Lower half of a quadcopter's slide-out battery case. It holds the cell and keeps the pack in its bay. Millimetres: x from the centre plane, y rearward, z from the ground.
- Bay: sides x ±16.7; rails at x ±11, tops z 18.0; clear between them down to z 13.4 behind y 24. The pack enters forward until its front is at y −11.2.
- Tail sill: y 60.1 to 61.3, with a notch 15 wide down to z 14.6. Free space behind.
- Upper half: meets this one at z 20.9; 32.8 wide, y −11.2 to 61.3. Its 1.0 rim is rebated 0.6 high on the inner half. The joint is permanent. Two posts in it, with bores 1.7 wide and 3 deep from z 20.9, stand over the circuit board's holes and take the ends of its pegs.
- Cell: 30 × 52 × 10, centre y 33.7, on a 0.5 pad; its underside at z 19.6.
- Circuit board: top z 20.9, 0.8 thick, with 1.7 holes at (0, −1.9) and (11.5, 2.9). On it sits the power socket, 11 wide, 6.5 long and 5 high, centred on x 0 with its mouth at y −11.2.
- Released by finger and thumb with 10 N at most; no opening toward the cell.
- 100,000 a year.

The cell has to stay enclosed, so the latch can't be cut out of the floor. I hang it underneath instead. A tongue 14 mm wide and 1.7 mm thick starts at y 42 and runs out 6 mm past the tail. Its barb catches the inside of the sill, 1.1 mm below the notch's edge. The user pinches the tongue against a ledge above it and pulls the pack out by the two.

About 5 N at the tab lifts the barb clear. The root then sees 5 × 23 / 6.7 mm³ = 17 MPa, which ABS stands many times. Two ribs stiffen the floor where the tongue begins. A slide from the tail forms the gap above it.

The tray has 1 mm walls and bevels at its nose, which lead it into the bay. Its rim carries a 0.6 mm step that locates the upper half. The step is moulded with a small ridge, which an ultrasonic weld melts flat. The program draws the part as welded, without the ridge. The mould must be cut from the solid with `welded = False`, whose step is 0.47 mm high and carries a ridge of 0.3 mm. Two 1.5 mm pegs locate the circuit board.

The part in CadQuery (millimetres):

```python
"""Battery bottom."""

import math
import cadquery as cq

WALL = 1.2
THIN = 1.0  # battery case, covers, ribs
DRAFT = 1.0
FINE_DRAFT = 0.6  # ribs, bores and bosses
PLAY = 0.1
TAIL_Y = 61.3
RAIL_Z = 18
PACK_X = 16.4
PACK_Y = -11.2
PACK_Z = RAIL_Z + PLAY
PACK_SPLIT = 20.9
PACK_PLAY = 0.3
PACK_NOSE = (2.2, 4.5)
PACK_CHIN = (0.5, 1.5)
WELD_STEP, WELD_RIDGE = (0.5, 0.6), (0.35, 0.3)  # width and height of the seam's step and of the energy director on it
LATCH_X = 7
LATCH_ROOT = 42
LATCH_Z = 14.7
LATCH_H = 1.7
LATCH_BARB = 1.1
LATCH_TAB = 6
KEEL_X, KEEL_Y = 5.5, 28  # two ribs that stiffen the latch's root
PACK_BOARD = (30, 15.4, 0.8)
PACK_BOARD_Y = PACK_Y + 8.9
PACK_PEGS = [(0, PACK_BOARD_Y + 0.4), (11.5, PACK_BOARD_Y + 5.2)]
PEG_D, PEG_POST = 1.5, 3.5
POWER_SOCKET = (11, 6.5, 5)


def lean(height, draft=DRAFT):
    return height * math.tan(math.radians(draft))


def symmetric(half):
    """The left half of an outline, from front to rear, completed by its mirror image."""
    return half + [(-x, y) for x, y in half[::-1]]


def rib(x0, x1, y0, y1, z0, z1, draft=FINE_DRAFT):
    middle = ((x0 + x1) / 2, (y0 + y1) / 2, z0)
    return cq.Workplane("XY", origin=middle).rect(x1 - x0, y1 - y0).extrude(z1 - z0, taper=draft)


def across(profile, half):
    """A side view (y, z) drawn out to both sides of the middle."""
    return cq.Workplane("YZ").polyline(profile).close().extrude(half, both=True)


def pack_outline(z, wall=0.0):
    half = [(PACK_X - PACK_NOSE[0], PACK_Y), (PACK_X, PACK_Y + PACK_NOSE[1]), (PACK_X, TAIL_Y)]
    outline = cq.Workplane("XY", origin=(0, 0, z)).polyline(symmetric(half)).close()
    return outline.offset2D(-wall) if wall else outline


def nose_ramp(z, way, size):
    """What a lead-in takes off the pack's nose, below (way -1) or above (1) the level z."""
    deep, long = size
    return across([(PACK_Y - long, z + way * 2 * deep), (PACK_Y + 2 * long, z - way * deep), (PACK_Y - long, z - way * deep)], PACK_X + 1)


def socket_notch():
    half = POWER_SOCKET[0] / 2 + 0.15
    return rib(-half, half, PACK_Y - 1, PACK_Y + 2, PACK_SPLIT, PACK_SPLIT + POWER_SOCKET[2] + 0.15)


def latch_gap():
    """Side view of the room between the latch and the floor, out to the end of the thumb's ledge; it widens toward the tail."""
    end, top, under_ledge = TAIL_Y + LATCH_TAB, LATCH_Z + LATCH_H, PACK_SPLIT - 1.4
    return [
        (end, top - 0.25),
        (LATCH_ROOT + 0.5, top),
        (LATCH_ROOT, top + 0.5),
        (LATCH_ROOT, PACK_Z - 0.6),
        (LATCH_ROOT + 0.35, PACK_Z - 0.25),
        (TAIL_Y, PACK_Z - 0.03),
        (TAIL_Y, under_ledge),
        (end, under_ledge + 0.1),
    ]


def grip_ridges(z, way):
    """Side view of three ridges that stand up (way 1) or down from the level z, steep toward the pack."""
    pitch = 1.6
    first = TAIL_Y + LATCH_TAB - 3 * pitch
    return [
        point
        for k in range(3)
        for point in (
            (first + k * pitch + 0.5, z),
            (first + k * pitch + 0.7, z + way * 0.5),
            (first + k * pitch + 1.2, z + way * 0.5),
            (first + (k + 1) * pitch, z),
        )
    ]


welded = True  # as it is after the weld; False draws it as moulded, with the ridge

floor, catch, barb, heel = PACK_Z + THIN, TAIL_Y - WALL - PACK_PLAY, LATCH_Z - PLAY - LATCH_BARB, LATCH_ROOT - LATCH_H

latch = [(heel, LATCH_Z), (catch - 3.2, LATCH_Z), (catch - 0.6, barb), (catch, barb), (catch, LATCH_Z), *grip_ridges(LATCH_Z, -1)]
inside = [(TAIL_Y - THIN / 2, PACK_SPLIT), (TAIL_Y - THIN / 2, floor - THIN / 2), (heel - 0.1, floor - THIN / 2)]
case = across([*latch, *latch_gap(), *grip_ridges(PACK_SPLIT, 1)[::-1], *inside], LATCH_X)
case = case.intersect(rib(-LATCH_X, LATCH_X, KEEL_Y, TAIL_Y + 2 * LATCH_TAB, PACK_SPLIT + 1, barb - 1))

keel = across([(KEEL_Y, PACK_Z + 0.1), (heel, LATCH_Z), (heel + 0.5, LATCH_Z), (heel + 0.5, PACK_Z + 0.1)], LATCH_X)
keel = keel.intersect(rib(KEEL_X - 0.55, KEEL_X + 0.55, KEEL_Y - 1, LATCH_ROOT, floor, barb))
case = case.union(keel).union(keel.mirror("YZ"))

tray = (
    pack_outline(PACK_SPLIT)
    .extrude(PACK_Z - PACK_SPLIT, taper=DRAFT)
    .cut(nose_ramp(PACK_Z, 1, PACK_CHIN))
    .cut(pack_outline(PACK_SPLIT, THIN).extrude(floor - PACK_SPLIT, taper=DRAFT))
)
case = case.union(tray)

# the step locates the upper half. It is moulded with an energy director, which the weld melts and spreads over its width
step, (wide, high), crest = (WELD_STEP[0] + 0.03, THIN), WELD_RIDGE, 0.06
middle, melt = sum(step) / 2, 0 if welded else high * (wide + crest) / 2 / (step[1] - step[0])
step_h = WELD_STEP[1] - melt
case = case.union(pack_outline(PACK_SPLIT, step[0]).extrude(step_h).cut(pack_outline(PACK_SPLIT, step[1]).extrude(step_h)))
if not welded:
    slope = math.degrees(math.atan2((wide - crest) / 2, high))
    ridge = pack_outline(PACK_SPLIT + step_h, middle - wide / 2).extrude(high, taper=slope)
    case = case.union(ridge.cut(pack_outline(PACK_SPLIT + step_h + high, middle + crest / 2).extrude(-high, taper=slope)))
case = case.cut(socket_notch())

ledge = PACK_SPLIT - PACK_BOARD[2]
post_h, peg_h, lead_in = ledge - floor, PACK_SPLIT + 2 - floor, 0.25
peg = (
    cq.Workplane("XZ")
    .polyline([
        (0, 0),
        (PEG_POST / 2 + lean(post_h, FINE_DRAFT), 0),
        (PEG_POST / 2, post_h),
        (PEG_D / 2, post_h),
        (PEG_D / 2, peg_h - lead_in),
        (PEG_D / 2 - lead_in, peg_h),
        (0, peg_h),
    ])
    .close()
    .revolve(360, (0, 0, 0), (0, 1, 0))
)
for x, y in PACK_PEGS:
    case = case.union(peg.translate((x, y, floor)))
case = case.union(rib(-5, 5, PACK_Y + 0.5, PACK_Y + 2.6, floor, ledge))

result = case
```
